- Job: the structural floor of a wooden game tray. It backs a decorative surface and keeps the frame's four corners square.
- The frame's inner faces are 274.5 x 456 mm apart. A groove 4 mm deep and 7.4 mm high runs round them.
- Both faces are covered with 0.6 mm wood veneer, which goes into the groove too.
- An elbow may press anywhere with 100 N; the surface may sink 2 mm at most.
- Indoor humidity runs from 30 to 65 % over a year. The floor must stay flat and may not push the corners open.
- It may weigh 0.8 kg at most, and has to be cheap: 6,000 a year.

Solid wood fails on humidity: at this width it would move about 4 mm over the year, as much as the groove is deep. MDF hardly moves, so it can be glued in all round and brace the corners. It is also cheap, and smooth enough that nothing shows through thin veneer.

The groove leaves 7.4 - 2 x 0.6 = 6.2 mm. Stock 6 mm board fits, with 0.2 mm for glue. With its veneers it is 7.2 mm thick and sinks about 1.2 mm under 100 N, taken as a plate resting on its edges with E = 3 GPa. It weighs about 0.6 kg.

The outline is 281.5 x 463 mm. That puts 3.5 mm of each edge into the groove and leaves 0.5 mm behind it, so the frame's corners close before the panel touches bottom. It is a plain rectangle, sawn from sheet with its edges routed.

The model, in CadQuery:

```python
"""Core. Its top is z = 0. Veneered on both faces, it is glued into the walls all round, and ties their mitres together."""

import cadquery as cq

TRAY_W = 298.5
TRAY_L = 480
WALL = 12
INNER_W, INNER_L = TRAY_W - 2 * WALL, TRAY_L - 2 * WALL
CORE_T = 6
GROOVE_DEPTH = 4
GROOVE_ROOM = 0.5
PANEL = (INNER_W + 2 * (GROOVE_DEPTH - GROOVE_ROOM), INNER_L + 2 * (GROOVE_DEPTH - GROOVE_ROOM))

result = cq.Workplane("XY").rect(*PANEL).extrude(-CORE_T)
```
